- Job: hold the stator, rear bearing and brake of a hollow 400 W joint motor in line.
- Datum A: the front face, against a motor adapter. Distances run backward from A.
- Adapter: spigot 75.96 across, 7 long. Twelve M5 on a 100 circle, the first at 15°, clamp the stack from behind; their heads bear on this part, 5 mm behind A.
- Stator: 75.96 across, from 9 to 47, bonded in.
- Bearing 30 x 42 x 7 from 49 to 56, free to slide. Behind it a preload washer needs 2 mm and pushes with about 62 N.
- Brake: face at 59, locating bore 44 and 1.8 deep, three M4 on 64 at 0°, 120° and 240°. Its hub, 31.4 across, turns with the shaft and reaches forward to the bearing, at 56.
- Stator lead, 3 mm, leaves at (-34, 0).
- The unit slides into a 110 bore.
- Motor peak 3.8 N m; the stator's heat must get out.
- 3,000 needed yearly.

The stator and the rear bearing have to be concentric, so both seats are bored from the front in one clamping. 6061 carries the stator's heat outward and is light.

The 76 bore takes the adapter's spigot and the stator alike. A 1 mm shoulder at 47 stops the stator. The wall round it is 4 mm, which is ample for 3.8 N m. The front flange is 109.5 across, so it slides into the 110 bore.

The bearing seat is a plain 42, without interference, because the washer must be able to push the ring forward. A lip with a 35 bore closes the seat at 58 and backs the washer. The rear floor is 10 mm thick and gives the three M4 their threads. A 43.96 spigot, 1.5 long, centres the brake, and a 5 mm hole lets the lead through.

The part in CadQuery (millimetres):

```python
"""Motor housing 32. Datum A lies at z = -22; the brief's distances run from there toward -z."""

import cadquery as cq

LEAD_IN = 0.5
PLAY = 0.04  # off the diameter of every spigot
RING_SEAT = 3
BRAKE_SPIGOT = 1.5
LIP = 2
RUNNING_GAP = 2
ADAPTER = 11
HOUSING_FLANGE = 5
WAVE_ROOM = 2
LEAD_HOLE = 5

RING = (110, 14)  # rigid ring: diameter, width
BALL = (30, 42, 7)
SHAFT_SEAL = (30, 40, 4)
STATOR = (49, 76, 38)  # bore, diameter, length
HOUSING = 84
RING_BOLTS = (5.5, 100, 12)  # clearance, circle, count
BRAKE_BOLTS = (4, 64, 3)  # thread, circle, count

# z runs from the mounting face toward the output; the motor lies below it
ring_back = RING_SEAT - RING[1]
adapter_back = ring_back - ADAPTER
front_ball = ring_back - RING_SEAT - SHAFT_SEAL[2] - LIP - BALL[2]
adapter_nose = front_ball - LIP
stator_at = adapter_nose - RUNNING_GAP - STATOR[2]
rear_ball = stator_at - RUNNING_GAP - BALL[2]
housing_back = rear_ball - WAVE_ROOM - 1
brake_pilot = BALL[1] + 2

C = LEAD_IN
EDGE = 0.3

rim, seat, lip = RING[0] - 0.5, STATOR[1], BALL[0] + 5
under, floor = adapter_back - HOUSING_FLANGE, rear_ball + BALL[2]
spigot, end = brake_pilot - PLAY, housing_back - BRAKE_SPIGOT

# (diameter, z)
profile = [
    (lip, end + EDGE), (lip + 2 * EDGE, end),
    (spigot - 2 * EDGE, end), (spigot, end + EDGE),
    (spigot, housing_back),
    (HOUSING - 2 * C, housing_back), (HOUSING, housing_back + C),
    (HOUSING, under),
    (rim - 2 * EDGE, under), (rim, under + EDGE),
    (rim, adapter_back - EDGE), (rim - 2 * EDGE, adapter_back),
    (seat + 2 * C, adapter_back), (seat, adapter_back - C),
    (seat, stator_at), (seat - 2, stator_at), (seat - 2, floor),
    (BALL[1] + 2 * C, floor), (BALL[1], floor - C),
    (BALL[1], rear_ball - WAVE_ROOM), (lip, rear_ball - WAVE_ROOM),
]

housing = (
    cq.Workplane("XZ")
    .polyline([(d / 2, z) for d, z in profile])
    .close()
    .revolve(360, (0, 0), (0, 1))
)

clear, circle, count = RING_BOLTS
housing = housing.cut(
    cq.Workplane("XY", origin=(0, 0, under))
    .polarArray(circle / 2, 180 / count, 360, count)
    .circle(clear / 2)
    .extrude(HOUSING_FLANGE)
)

thread, circle, count = BRAKE_BOLTS
housing = housing.cut(
    cq.Workplane("XY", origin=(0, 0, housing_back))
    .polarArray(circle / 2, 0, 360, count)
    .circle(thread / 2)
    .extrude(floor - housing_back)
)

housing = housing.cut(
    cq.Workplane("XY", origin=(0, 0, housing_back))
    .center(4 - STATOR[1] / 2, 0)
    .circle(LEAD_HOLE / 2)
    .extrude(floor - housing_back)
)

result = housing
```
